Installers set a motor for 220 or 380 V on this insulating board, which carries six M4 x 20 brass hexagon screws as upright studs, 7 mm across flats with heads 2.8 mm high. From the board's centre the studs stand in two rows, 9 mm to either side, at -18, 0 and 18 mm along; two M4 pan screws at -9 and 9 mm on the centre line, their heads 3.1 mm high on spring washers 9 mm wide and 0.5 mm thick when flat, fix it to bosses 5 mm above the earthed metal floor of the box, and an earth terminal begins 27 mm from the centre at one end. Each stud takes a nut and a ring lug whose 3.6 mm barrel hangs down 18 mm from the centre line, then brass links 9 mm wide, 4 mm above the board, which lie across the rows or, for 380 V, along one row; the box gets warm from the motor, and 30,000 boards are needed a year.

Nuts press on this board for years in a warm box, and a thermoplastic would creep under them. So it is compression-moulded in BMC, a thermoset that also insulates.

The body is 32 x 52 x 10 mm. Hexagonal pockets 4 mm deep in its underside hold the stud heads, so the installer needs only one spanner. The heads sit 1.2 mm inside the pockets, which puts 6.2 mm of air between them and the earthed floor. The fixing screws are earthed too, so their heads lie sunk 1.9 mm below the top, 5.9 mm under the links.

The 32 mm width brings the flanks close to the lugs' hanging barrels, and a lug can't turn when its nut is tightened. Ribs between the phases run out to 22 mm from the centre line and part the barrels as well. On one row they are 9 mm high. On the other they are only 3 mm, because the 380 V links cross them. All upright faces have draft.

The part in CadQuery (millimetres):

```python
"""Terminal board."""

import math

import cadquery as cq

BOARD_W = 32
BOARD_L = 52
BOARD_T = 10
BOARD_SUNK = 4
BOARD_SEAT = 4.5
STUD_PITCH = 18
FENCE_X, FENCE_T, FENCE_HIGH, FENCE_LOW = (5.5, 22), 3, 9, 3  # ribs between the phases; the star links cross the low ones
HEX_AF = 7
STUDS = [(x * STUD_PITCH / 2, y * STUD_PITCH) for x in (-1, 1) for y in (-1, 0, 1)]
BOARD_SCREWS = [(0, -STUD_PITCH / 2), (0, STUD_PITCH / 2)]

outline = cq.Sketch().rect(BOARD_W, BOARD_L).vertices().fillet(4)
board = cq.Workplane("XY").placeSketch(outline).extrude(BOARD_T, taper=1.5)

fence = cq.Sketch().rect(FENCE_X[1] - FENCE_X[0], FENCE_T).vertices().fillet(1)
for side, height in ((1, FENCE_HIGH), (-1, FENCE_LOW)):
    for _, y in BOARD_SCREWS:
        board = board.union(
            cq.Workplane("XY", origin=(side * sum(FENCE_X) / 2, y, 0))
            .placeSketch(fence)
            .extrude(BOARD_T + height, taper=1.5)
        )

hex_top = HEX_AF + 0.2
hex_mouth = hex_top + 2 * BOARD_SUNK * math.tan(math.radians(1))
across_corners = 1 / math.cos(math.radians(30))
pocket = (
    cq.Workplane("XY")
    .polygon(6, hex_mouth * across_corners)
    .workplane(offset=BOARD_SUNK)
    .polygon(6, hex_top * across_corners)
    .loft(ruled=True)
    .val()
)
bore = cq.Solid.makeCone(2.3, 2.1, BOARD_T)
seat = cq.Solid.makeCone(4.7, 4.9, BOARD_T - BOARD_SEAT, pnt=cq.Vector(0, 0, BOARD_SEAT))

for tool, points in ((pocket, STUDS), (bore, STUDS + BOARD_SCREWS), (seat, BOARD_SCREWS)):
    for x, y in points:
        board = board.cut(cq.Workplane(obj=tool).translate((x, y, 0)))

result = board
```
